The spare length of a 1.1 mm aerial lead is wound in two loose turns round a 3.5 mm standoff under a drone's deck. When the lead is pulled, the turns close on the standoff, and they must then stay at least 2 mm below the cut edge of the plate. The standoff is 14 mm long; measured down from the plate, a fork takes its last 3.5 mm. The piece has to go on by hand and stay put in flight, and 1,000 are needed each year.

A short soft ring pushed up against the plate does this without any fastener. TPU stretches over the standoff: the bore is 3.3 mm on a 3.5 mm post, so it grips.

At 2.5 mm long it keeps the turns clear of the plate's edge and leaves 8 mm of post for the two turns. The outside is 5.5 mm, a step of 1 mm all round, about as high as the lead is thick, so turns pulled tight can't climb over it easily.

The section is the same all along, so the collar is cut off extruded tube and needs no mould.

The model, in FreeCAD:

```python
"""Tail collar."""

import FreeCAD as App
import Part
from FreeCAD import Vector

SOFT_FIT = 0.2
STANDOFF_D = 3.5
COLLAR_D, COLLAR_H = 5.5, 2.5
outside = COLLAR_D
bore = STANDOFF_D - SOFT_FIT
height = COLLAR_H

ring = Part.makeCylinder(outside / 2, height)
ring = ring.cut(Part.makeCylinder(bore / 2, height))

result = ring
Part.show(result)
```
